Rollers of 40 mm diameter and 20 width, at the tail of a 490 kg battery tray, run between a lower and an upper rail on each side; this one part serves all four places, 400 a year. Along the tray's travel, counted from the cart's centre line toward the door, a roller rests at -470 mm, under 1.15 kN, and stops at 637, where it pushes up with 3.7 kN because the tray hangs far out. Hangers stand at -270, 200, 665 and 925, their faces 497 mm from the tray's middle; the tray's sides are at 470. The rollers' axis is 100 mm above the floor, nothing may hang below 45, and the door's lip begins at 960. The tray is lowered in by crane and has to find its way between the rails.

Between floor limit and roller there are 35 mm, so the bar is 30 high. It is 25 wide, which fills the space from the hangers to 2 mm short of the tray's sides. The rollers thus run on nearly their whole width, and the rails also guide the tray sideways.

Bending is worst at rest: 1.15 kN, 200 mm behind the first hanger, gives 230 Nm on 3,750 mm³, or 61 MPa. The roller's line contact is harder on the steel, some 600 MPa under 3.7 kN, so I choose S355 over mild steel.

The length of 1,450 mm runs from just behind the resting roller to 950, 10 short of the door's lip. That end is sawn at 45° across the width, which makes a funnel for the tray. The bar is symmetrical about its mid-height, so turning it over makes the opposite hand.

The part in CadQuery (millimetres):

```python
"""Battery rail. x runs toward the door from the bar's rear end, which lies at -500 from the cart's centre line; the side at +y, with the sawn end's point, faces the hangers."""

import cadquery as cq

RAIL_W = 25
RAIL_H = 30
RAIL_REAR = -500
RAIL_FRONT = 950

length = RAIL_FRONT - RAIL_REAR
width = RAIL_W
height = RAIL_H

result = (
    cq.Workplane("XY")
    .polyline([(0, -width / 2), (length - width, -width / 2), (length, width / 2), (0, width / 2)])
    .close()
    .extrude(height / 2, both=True)
)
```
